A brush across the exit of a paint trough levels fresh paint on the underside of boards. This is the body that holds its bristles. Heights are from the bristle tips.

1. Boards are up to 160 mm wide; the trough is 297 mm wide inside.
2. The bristles come as bought tufts, 6 mm thick and 28 mm long, each with a staple that is driven into the body. They need 8 mm of seat and spread to 12 mm at the tips.
3. Two 6 mm steel rods carry the body from the exit side. They are level, 34 mm below the tips, and 75 mm each side of the middle. Each has an upright 3.3 mm cross hole, 6 mm from its end.
4. The board presses down with 100 N and drags toward the exit.
5. It is wetted with paint and washed after use.
6. 1,000 a year.

Staples want wood, so I saw the block from planed pine, 230 x 24 x 28 mm, with the grain along its length. With tufts seated 8 mm deep, 20 mm of bristle stands out, which puts the rods at the block's mid-height.

A single row of tufts would leave gaps, because they spread to 12 mm at a pitch of 14. I drill two rows 10 mm apart, 16 holes and 15, staggered by half a pitch, so each row covers the other's gaps. The bristles reach 222 mm across, 31 mm past each edge of the widest board.

The rods enter blind holes 16 mm deep and 5.8 mm across, a tight fit. Drag pushes the block onto them, but a board pulled back could draw them out, so a 3 mm wood screw goes up from below through each rod's cross hole, in a countersunk pilot hole. Between the rod holes and the tuft holes 3 mm of wood remains. Bending is slight: the load lies mostly between the rods.

The model, in OpenSCAD:

```openscad
// Brush block. The origin is the block's middle, 34 mm below the bristle tips; the exit is toward -Y.

$fn = 96;

BLOCK_L = 230;
BLOCK_W = 24;
BLOCK_H = 28;
TUFTS = 16;  // the back row has one more than the front row
TUFT_PITCH = 14;
TUFT_ROW = 10;
TUFT_DEPTH = 8;
TUFT_HOLE = 6;
HOLDER_X = 75;  // a tight blind hole
HOLDER_DEPTH = 16;
HOLDER_HOLE = 5.8;
PIN_L = 20;
PIN_HEAD = 6;
PIN_PILOT = 2;
PIN_AT = 6;
PIN_Y = HOLDER_DEPTH - PIN_AT - BLOCK_W / 2;
SIDES = [-1, 1];
TUFT_PLACES = [
    for (row = [[-1, TUFTS - 1], [1, TUFTS]])
        for (i = [0 : row[1] - 1])
            [(i - (row[1] - 1) / 2) * TUFT_PITCH, row[0] * TUFT_ROW / 2]
];
eps = 0.01;

module tuft_hole() {
    translate([0, 0, BLOCK_H / 2 - TUFT_DEPTH])
        cylinder(d = TUFT_HOLE, h = TUFT_DEPTH + eps);
}

module holder_hole() {
    translate([0, -BLOCK_W / 2 - eps, 0])
        rotate([-90, 0, 0])
            cylinder(d = HOLDER_HOLE, h = HOLDER_DEPTH + eps);
}

// pilot hole with a 90 degree countersink, from below
module pin_hole() {
    translate([0, PIN_Y, -BLOCK_H / 2 - eps]) {
        cylinder(d = PIN_PILOT, h = PIN_L + 1 + eps);
        cylinder(r1 = PIN_HEAD / 2 + eps, r2 = 0, h = PIN_HEAD / 2 + eps);
    }
}

module block() {
    difference() {
        cube([BLOCK_L, BLOCK_W, BLOCK_H], center = true);

        for (p = TUFT_PLACES)
            translate(p) tuft_hole();

        for (s = SIDES)
            translate([s * HOLDER_X, 0, 0]) {
                holder_hole();
                pin_hole();
            }
    }
}

block();
```
